The cover of an overhead switch box shuts against a latch that must catch by itself, open with a finger and take a padlock with a 6 mm shackle. Datum is the pivot, a 6 mm stud on the end wall; measure forward (towards the cover) and up.

The cover's outer face is 21 mm forward. The latch comes through a slot in it, 7 mm wide, that runs from 2.5 to 28.5 mm up. A second 6 mm stud, 8 mm behind the pivot and 17.5 up, is there to limit the swing to 15 degrees. A small tension spring, 30 mm between its hooks, runs from this stud to a 4 mm pin in the latch. The pivot stud has 2.8 mm between its collar and its clip for the latch's thickness.

A tug of 100 N on the shut cover must not open it.

A flat lever does all of this, so it is laser-cut from 2.5 mm DC01 and zinc plated, with no folds.

Its nose hooks 4 mm over the slot's lower edge, 0.8 mm clear of the cover. The nose lies in line with the pivot, so a pull on the cover passes through the stud and doesn't turn the latch. Beside it the neck is 14.5 mm wide; 100 N acting 9.5 mm off its middle gives about 11 MPa in bending, 14 in all.

In front of the nose the edge slopes back as a ramp, and the closing cover pushes the latch aside by it. A curved slot, 6.2 wide round the second stud, allows 15 degrees, which lifts the nose 1.7 mm clear of the edge. The spring's pin sits 14 mm behind the pivot and 12 below.

The padlock slot, 7 x 14, starts 3.5 mm in front of the cover. A shackle in it blocks the cover directly, even if the latch is pushed.

The model, in FreeCAD:

```python
"""Latch. Hooks over the cover in line with its pivot; the cover pushes it aside by its ramp, and the slot takes a padlock."""

import FreeCAD as App
import Part
from FreeCAD import Vector
from math import atan2, cos, degrees, radians, sin

DEPTH = 124
SHEET = 1.5
BRACKET = 2.5
PIN_D = 6
PLAY = 0.2
GROOVE_D = 4
LATCH_AT, LATCH_STOP, LATCH_EYE = Vector(-104.5, 108, 0), Vector(8, 17.5, 0), Vector(14, -12, 0)
LATCH_SWING = 15
LATCH_GAP = 0.8


def heading(v):
    return degrees(atan2(v.y, v.x))


def plate(edges):
    wire = Part.Wire([e.toShape() for e in edges])
    return Part.Face(wire).extrude(Vector(0, 0, BRACKET))


def outline(*points):
    corners = [Vector(x, y, 0) for x, y in points]
    return plate([Part.LineSegment(a, b) for a, b in zip(corners, corners[1:] + corners[:1])])


def arm(start, end, width):
    along = (end - start).normalize() * (width / 2)
    side = Vector(-along.y, along.x, 0)
    return plate([
        Part.LineSegment(start - side, end - side),
        Part.Arc(end - side, end + along, end + side),
        Part.LineSegment(end + side, start + side),
        Part.Arc(start + side, start - along, start - side),
    ])


def arc_slot(r, start, swing, width):
    def polar(radius, angle):
        return Vector(radius * cos(radians(angle)), radius * sin(radians(angle)), 0)

    end, middle = start + swing, start + swing / 2
    inner, outer = r - width / 2, r + width / 2
    start_tip = polar(r, start) + polar(width / 2, start - 90)
    end_tip = polar(r, end) + polar(width / 2, end + 90)
    return plate([
        Part.Arc(polar(outer, start), polar(outer, middle), polar(outer, end)),
        Part.Arc(polar(outer, end), end_tip, polar(inner, end)),
        Part.Arc(polar(inner, end), polar(inner, middle), polar(inner, start)),
        Part.Arc(polar(inner, start), start_tip, polar(outer, start)),
    ])


nose = -(DEPTH + SHEET + LATCH_GAP) - LATCH_AT.x
stop = (LATCH_STOP.Length, heading(LATCH_STOP), LATCH_SWING)

latch = outline((0, 3), (10, -2), (10, 18), (-47, 17), (-47, 4), (nose - 4, -1.5), (nose, -1.5), (nose, 3))
end_corners = [
    e for e in latch.Edges
    if e.CenterOfMass.x < -46.99 and abs(e.CenterOfMass.z - BRACKET / 2) < 0.01
]
latch = latch.makeFillet(7, end_corners)
latch = latch.multiFuse([
    Part.makeCylinder(9, BRACKET),
    arm(Vector(0, 0, 0), LATCH_EYE, 12),
    arc_slot(*stop, PIN_D + 8),
]).removeSplitter()

latch = latch.cut(arc_slot(*stop, PIN_D + PLAY))
latch = latch.cut(arm(Vector(-35, 8.5, 0), Vector(-28, 8.5, 0), 7))
latch = latch.cut(Part.makeCylinder((PIN_D + PLAY) / 2, BRACKET))
latch = latch.cut(Part.makeCylinder(GROOVE_D / 2, BRACKET, LATCH_EYE))

result = latch.removeSplitter()
Part.show(result)
```
